Inside a sealed, nitrogen-filled sewer crawler, a sensor's 1.5 mm lead passes through a 9 mm hole in a 5 mm aluminium plate, and the hole's edge must not chafe it while the vehicle shakes. The lead comes with its plug already crimped on, and the plug just passes the bare hole, so the protection has to go round the lead afterwards, pressed in by thumb from above. On that side the sensor's foot stands 9 mm from the hole's centre, and the inner wall of the housing that is lowered over the bush afterwards, with the sensor already in it, stands 7 mm from it; 200 pieces are needed a year.

Only chafing matters here, not sealing, so a soft bush with one flange is enough. It is moulded in NBR.

The body is 9.2 mm across, 0.2 more than the hole, and holds by that squeeze. It is 5 mm long, so it lines the whole edge and ends flush underneath, where a 0.4 mm chamfer helps it in. The flange is 12.2 across and 1.5 thick: it stops the bush from falling through and stays 2.9 mm from the sensor's foot and 0.9 mm from the housing's wall, so it can't be made much wider.

The 3 mm bore leaves the lead loose, so that it can be drawn to length. The ring is moulded whole; a knife cut through one wall then lets it open round the lead, and the hole holds the cut shut.

The model, in CadQuery:

```python
"""Grommet. It is slit, and goes round the lead once the plug has passed."""

import cadquery as cq

RUBBER_GRIP = 0.2
DECK_T = 5
GROMMET_D = 9

r, bore = (GROMMET_D + RUBBER_GRIP) / 2, 1.5

result = (
    cq.Workplane("XZ")
    .moveTo(bore, 0)
    .lineTo(r - 0.4, 0)
    .lineTo(r, 0.4)
    .lineTo(r, DECK_T)
    .lineTo(r + 1.5, DECK_T)
    .lineTo(r + 1.5, DECK_T + 1.5 - 0.5)
    .lineTo(r + 1.5 - 0.5, DECK_T + 1.5)
    .lineTo(bore, DECK_T + 1.5)
    .close()
    .revolve(360, (0, 0, 0), (0, 1, 0))
)
```
